- Holds a thumb joystick module under a sloping panel and takes a 60 N push along the stick. One a year, indoors.
- x from the box's front face, y from the stick's middle, z from the shelf's top.
- The stick leans 41.3° forward from upright. It crosses the module board's top face at x 27.8, z 28.4.
- Board: 34 mm across, 26 mm up the slope, 1.6 mm thick, centred 1.2 mm up the slope from the stick. Its 3 mm holes are 26 × 20 mm apart, and it has solder joints underneath.
- The panel's rear face is 12 mm above the board's top. Two screws come through it 15 mm down the slope from the stick, at y ±11.5.
- Shelf: 3 mm holes at (36, −10) and (50, 10), screwed from below.
- Room: front panel at x 3, lid at z 50, side wall at y 29.5.

The push should end in the shelf without tipping anything. Followed down, the stick's line meets the shelf at 27.8 + 28.4 × tan 41.3° = 53 mm. I therefore make a column along that line and let its foot run from about x 27 to 58. The push lands inside it, so the two screws needn't hold it down. Together with friction they take the push's sideways part, 60 × sin 41.3° = 40 N.

A block with one sloping face and one level one is easily printed, here in PLA at 20% infill. Standing on its foot, it leans 41° and needs no supports.

The board lies on four bosses, 7 mm wide and 2 mm high, which keep its solder joints clear. Two horns of about 7 × 7 mm rise past its lower edge, with 0.3 mm to spare, up to the panel's rear face and take its screws.

All eight pilot holes are 2.1 mm for 2.5 mm tapping screws, so one screw type does the whole job.

The part in CadQuery (millimetres):

```python
"""Joystick stand."""

import math
import cadquery as cq

HEIGHT = 125
SHEET = 3
FRONT_TOP = 96
SLOPE_RUN = 33
SLOPE = math.atan2(HEIGHT - FRONT_TOP, SLOPE_RUN)
SHELF_Z = 69
JOYSTICK_AT = (-29.5, 23.8)
JOYSTICK_PITCH = (23, 30)
JOYSTICK_HOLES = [(i * JOYSTICK_PITCH[0] / 2, j * JOYSTICK_PITCH[1] / 2) for j in (-1, 1) for i in (-1, 1)]
JOYSTICK_SCREWS = JOYSTICK_HOLES[:2]  # the upper holes stay empty
JOYSTICK_BOARD = (34, 26)
JOYSTICK_BOARD_PITCH = (26, 20)
JOYSTICK_SHIFT = 1.2
JOYSTICK_DEPTH = 12
JOYSTICK_MOUNTS = [(i * JOYSTICK_BOARD_PITCH[0] / 2, JOYSTICK_SHIFT + j * JOYSTICK_BOARD_PITCH[1] / 2) for j in (-1, 1) for i in (-1, 1)]
STAND_WIDE, STAND_LOW, STAND_HIGH, STAND_REAR = 34, -19, 15.5, 58
STAND_BOSS, STAND_RELIEF = 7, 2  # the board lies on four bosses, clear of its solder joints
STAND_SCREWS = [(36, -10), (50, 10)]  # up through the shelf, from the box's front and the stick's middle
MOUNT_PILOT_D, MOUNT_PILOT_DEEP = 2.1, 7.5  # for 2.5 tapping screws
LEAD_IN = 0.8
SLIDE_PLAY = 0.3
PILLAR_L = HEIGHT - SHELF_Z - 2 * SHEET
PCB_T = 1.6
PILOT = (MOUNT_PILOT_D, MOUNT_PILOT_D + LEAD_IN, 90, MOUNT_PILOT_DEEP)
PANEL = cq.Plane(
    origin=(0, 0, FRONT_TOP - SHELF_Z - SHEET),
    xDir=(0, -1, 0),
    normal=(-math.sin(SLOPE), 0, math.cos(SLOPE)),
)  # on the outer face, z outward

# A column along the stick from the module to the shelf, with two horns for the panel's screws
board = cq.Plane(
    origin=PANEL.toWorldCoords((0, JOYSTICK_AT[1], -SHEET - JOYSTICK_DEPTH)),
    xDir=PANEL.xDir,
    normal=PANEL.zDir,
)
deck = cq.Workplane(board).workplane(offset=-PCB_T - STAND_RELIEF)
horn = JOYSTICK_SHIFT - JOYSTICK_BOARD[1] / 2 - SLIDE_PLAY - STAND_LOW

column = (
    deck.center(0, (STAND_LOW + STAND_HIGH) / 2)
    .rect(STAND_WIDE, STAND_HIGH - STAND_LOW)
    .extrude(-STAND_REAR)
    .intersect(cq.Workplane("XY").box(STAND_REAR, STAND_WIDE, PILLAR_L, centered=(False, True, False)))
    .faces("<Z")
    .edges("|X")
    .chamfer(LEAD_IN / 2)
)
bosses = deck.pushPoints(JOYSTICK_MOUNTS).circle(STAND_BOSS / 2).extrude(STAND_RELIEF)
horns = (
    deck.pushPoints([(u, STAND_LOW + horn / 2) for u, _ in JOYSTICK_SCREWS])
    .rect(STAND_BOSS, horn)
    .extrude(STAND_RELIEF + PCB_T + JOYSTICK_DEPTH)
)

stand = (
    column.union(bosses)
    .union(horns)
    .copyWorkplane(cq.Workplane(board).workplane(offset=-PCB_T))
    .pushPoints(JOYSTICK_MOUNTS)
    .cskHole(*PILOT)
    .copyWorkplane(cq.Workplane(board).workplane(offset=JOYSTICK_DEPTH))
    .pushPoints(JOYSTICK_SCREWS)
    .cskHole(*PILOT)
    .copyWorkplane(cq.Workplane(cq.Plane(origin=(0, 0, 0), xDir=(1, 0, 0), normal=(0, 0, -1))))
    .pushPoints([(x, -y) for x, y in STAND_SCREWS])
    .cskHole(*PILOT)
)

result = stand
```
